- Two thin encoder leads plug into a board beside a turning pulley. This part holds a cable tie for each, so that no pull reaches the plugs.
- Datum: pulley axis; z = 0 on the pulley's face, which turns and must not be touched.
- Leads: 2.4 mm thick, at y = ±11.3 and z = 4.6, running inward from the plugs at x = 26.
- Cable ties are 2.5 mm wide and 1 mm thick.
- Support: two M2.5 threaded posts at (38.25, ±20), tops at z = 8.
- The board lies between z = 1.4 and 3, from x = 25 outward; its plugs stand on it.
- Load: hand pulls during assembly, then small tugs as the cables twist.
- Dry and indoors. 300 a year.

The only support stands outside the plugs and the leads have to be held inside them, so the bracket reaches over the board and down again. That shape has undercuts and carries little load. At 300 a year, sintered PA12 makes it without tooling.

Two arms, 5 mm wide and 3 mm thick, lie on the posts and run inward. A crossbar between the posts ties them together, so neither can swing on its single screw. From each arm's end a 5 mm pillar drops to a foot that stops 1 mm above the pulley.

On each foot stands a bar 6 mm long and 1.6 mm thick, right beside its lead at x = 20.65, about 5.5 mm from the plug. A window 2.9 × 1.4 mm under the bar passes the strap. The tie then grips lead and bar together, at the lead's own height, without bending it.

The bar is 2 mm high, 0.4 mm less than the lead is thick. A bar as high as the lead would leave 1 mm above the foot for a 1 mm strap, and sintering can close that further. The lower bar leaves 1.4 mm, from the foot's top up. Right under the lead the foot still leaves only 1 mm, but there the lead gives way as the strap is threaded.

The model, in OpenSCAD:

```openscad
// Base lead bracket. z = 0 is the outer face of the plate that holds the pulley's bearing; the pulley's face lies at z = 38.6.

$fn = 96;
eps = 0.01;

CLEAR = 2.9;
BOARD = 1.6;
NECK = 4.5;
PINCH = 0.1;  // both rings of the bearing stand this proud of their seats, so that the narrowest bearing is still clamped
bearing_width = 10;
bearing_lip = 3;
magnet_chip = 28.75;
ENCODER_GAP = 1.4;
BOARD_POST = 5;
ENCODER_INNER = 3.6;
ENCODER_PLUGS = 11.3;
PLUG_LEVEL = 1.6;  // of a bus lead over the board
board_ears = [9.5, 20];
belt_width = 20;
BELT_ROOM = 0.5;
GUIDE_ARM = 3;
GUIDE_EAR = 5.6;
PILLAR = 5;

// holds the two bus leads of j1
guide_room = 1;
guide_floor = 1.4;
pillar = [20, 22];

TIE_WIDE = 2.5;
TIE_STRAP = 1;
TIE_PLAY = 0.4;
TIE_FROM_PLUG = 5.5;
ANCHOR_BAR = 1.6;
ANCHOR_LONG = 6;
BUS = 2.4;

boss_top = bearing_lip + bearing_width;
bearing_top = boss_top + PINCH;
pulley_high = NECK + belt_width + 2 * BELT_ROOM;
pulley_face = bearing_top + pulley_high;
low = pulley_face + guide_room;
board_top = pulley_face + ENCODER_GAP + BOARD;
ear = board_top + BOARD_POST;
post = [magnet_chip + board_ears[0], board_ears[1]];

// Where the bus leads are tied, on their straight
grip = [magnet_chip + 1 - ENCODER_INNER - TIE_FROM_PLUG, ENCODER_PLUGS, board_top + PLUG_LEVEL];
under = grip[2] - low;


module both_sides() {
    children();
    mirror([0, 1, 0]) children();
}

// A round-ended bar
module bar(wide, start, end, high) {
    linear_extrude(high)
        hull()
            for (place = [start, end])
                translate(place) circle(d = wide);
}

// A bar for a cable tie, standing on z = 0 over a window for the strap; bar: its width and height.
module anchor(bar, tall) {
    window = TIE_STRAP + TIE_PLAY;
    difference() {
        translate([-ANCHOR_LONG / 2, -bar[0] / 2, 0])
            cube([ANCHOR_LONG, bar[0], tall]);
        translate([-(TIE_WIDE + TIE_PLAY) / 2, -bar[0] / 2 - eps, tall - bar[1] - window])
            cube([TIE_WIDE + TIE_PLAY, bar[0] + 2 * eps, window]);
    }
}

// The feet and pillars, with the anchors of the bus leads
module feet() {
    both_sides() {
        translate([0, 0, low])
            bar(PILLAR, [grip[0], grip[1] + BUS], pillar, guide_floor);
        translate([grip[0], grip[1] + (BUS + ANCHOR_BAR) / 2, low])
            anchor([ANCHOR_BAR, BUS - TIE_PLAY], under + BUS / 2);  // lower than the lead is thick, so that the strap has play over the foot
        translate([pillar[0], pillar[1], low])
            cylinder(d = PILLAR, h = ear - low + eps);
    }
}

// Two arms that reach over the encoder board onto its posts, and the bar between them
module arms() {
    translate([0, 0, ear])
        difference() {
            union() {
                bar(PILLAR, post, [post[0], -post[1]], GUIDE_ARM);
                both_sides() {
                    bar(PILLAR, pillar, post, GUIDE_ARM);
                    translate(post) cylinder(d = GUIDE_EAR, h = GUIDE_ARM);
                }
            }
            both_sides()
                translate([post[0], post[1], -eps])
                    cylinder(d = CLEAR, h = GUIDE_ARM + 2 * eps);
        }
}

union() {
    feet();
    arms();
}
```
